The welded frame of an AGV drive unit needs a floor that ties its walls together. Origin: the middle of the unit, at the floor's top, 85 above the ground.
- Two side plates, 25 thick, stand on it with their outer faces at x ±253. The left one (−x) runs from y −512 to 200, the right one from −200 to 512.
- Two cross walls, 50 thick, stand between them at |y| 130 to 180. Each brings in up to 138 kN at its middle.
- Two bearing caps, 148 wide, at |y| 81 to 121, must come out downward, with their four screws.
- Guards are screwed on at the ends, at (−241, −512) and (241, 512), 17 below the top, with M6.
- Cable clips: M6 at (0, ±268).
- Ground clearance at least 40.
- 120 a year.

S355 plate welds well and can be flame cut to any outline, so one 35 mm plate does it. That leaves 50 under the frame.

The outline follows the side plates. It is the same after half a turn, with a long arm under each one and a slanting edge back to the waist.

A window of 410 × 244 with R40 corners opens the middle. It ends at |y| 122, so the bearing caps pass with 1 mm to spare, and a driver reaches their screws from below. The strips left under the cross walls carry their welds.

Each end has three M6 threads in its edge, 18 deep, one of them for the guard. Two shallow pockets, 140 × 216 and 5 deep, are milled in the top. Edges are broken by 0.5 and outer corners rounded to R3, since fitters reach round them.

CAD program (FreeCAD, mm):

```python
"""Base plate. z = 0 is its underside, 35 below the brief's origin; BASE_Z and EDGE_HOLE_Z are heights above the ground."""

import FreeCAD as App
import Part
from FreeCAD import Vector

PITCH = {4: 0.7, 5: 0.8, 6: 1, 8: 1.25, 10: 1.5, 12: 1.75, 16: 2}
TAP_DRILL = {4: 3.3, 5: 4.2, 6: 5, 8: 6.8, 10: 8.5, 12: 10.2, 16: 14}
EDGE_BREAK, CORNER_R = 0.5, 3  # on cut edges and plate corners that a hand meets
BASE_Z, BASE_T, BASE_Y, BASE_NOSE_X, BASE_WAIST_X = 50, 35, 512, 38, 215
BASE_POCKET, BASE_POCKET_AT, BASE_POCKET_DEPTH, BASE_POCKET_R = (140, 216), (-133, -346), 5, 15
BASE_WINDOW, WINDOW_R = (410, 244), 40  # a driver reaches the screws of the bearing caps through it
EDGE_HOLE_X, EDGE_HOLE_Z = (-241, -146, -51), 68
SIDE_X = 228
SIDE_T = 25
SIDE_BACK = 200
BASE_CLIP_Y = 268


def hole(d, depth):
    return Part.makeCylinder(d / 2, depth, Vector(0, 0, -depth))


def lead_in(d, size):
    return Part.makeCone(d / 2, d / 2 + size, size, Vector(0, 0, -size))


def drill_depth(d, depth):
    return depth + 2 * PITCH[d]


def tapped(d, depth):
    return hole(d, depth).fuse(hole(TAP_DRILL[d], drill_depth(d, depth)))


def tapped_and_sunk(d, depth):
    sink = lead_in(d, 2 * EDGE_BREAK).translated(Vector(0, 0, EDGE_BREAK))
    return tapped(d, depth).fuse(sink).removeSplitter()


def round_corners(plate, radius):
    """The plate with its upright edges rounded."""
    upright = [e for e in plate.Edges if abs(e.Vertexes[0].Z - e.Vertexes[-1].Z) > 1e-4]
    return plate.makeFillet(radius, upright)


def rounded_box(size, center, z, height, radius):
    corner = Vector(center[0] - size[0] / 2, center[1] - size[1] / 2, z)
    return round_corners(Part.makeBox(size[0], size[1], height, corner), radius)


def edges_at(part, *levels):
    """The edges that lie flat on those levels."""
    return [
        e for e in part.Edges
        if any(all(abs(p.z - z) < 1e-4 for p in [e.CenterOfMass] + [v.Point for v in e.Vertexes]) for z in levels)
    ]


BASE_CLIP_HOLES = [(0, side * BASE_CLIP_Y) for side in (1, -1)]  # the frame is the same either way round
BASE_POCKETS = [(side * BASE_POCKET_AT[0], side * BASE_POCKET_AT[1]) for side in (1, -1)]


def base_plate_blank():
    edge = SIDE_X + SIDE_T
    half = [(-edge, -BASE_Y), (-BASE_NOSE_X, -BASE_Y), (BASE_WAIST_X, -SIDE_BACK), (edge, -SIDE_BACK)]
    corners = [Vector(side * x, side * y, 0) for side in (1, -1) for x, y in half]
    plate = Part.Face(Part.makePolygon(corners + corners[:1])).extrude(Vector(0, 0, BASE_T))
    plate = round_corners(plate, CORNER_R)
    return plate.cut(rounded_box(BASE_WINDOW, (0, 0), 0, BASE_T, WINDOW_R))


part = base_plate_blank()
for center in BASE_POCKETS:
    part = part.cut(rounded_box(BASE_POCKET, center, BASE_T - BASE_POCKET_DEPTH, BASE_POCKET_DEPTH, BASE_POCKET_R))
part = part.makeChamfer(EDGE_BREAK, edges_at(part, 0, BASE_T))

for x, y in BASE_CLIP_HOLES:
    part = part.cut(tapped_and_sunk(6, 17).translated(Vector(x, y, BASE_T)))

for side in (1, -1):
    for x in EDGE_HOLE_X:
        place = App.Placement(
            Vector(side * x, -side * BASE_Y, EDGE_HOLE_Z - BASE_Z),
            App.Rotation(Vector(1, 0, 0), side * 90),
        )
        part = part.cut(tapped_and_sunk(6, 18).transformed(place.toMatrix()))

result = part
Part.show(result)
```
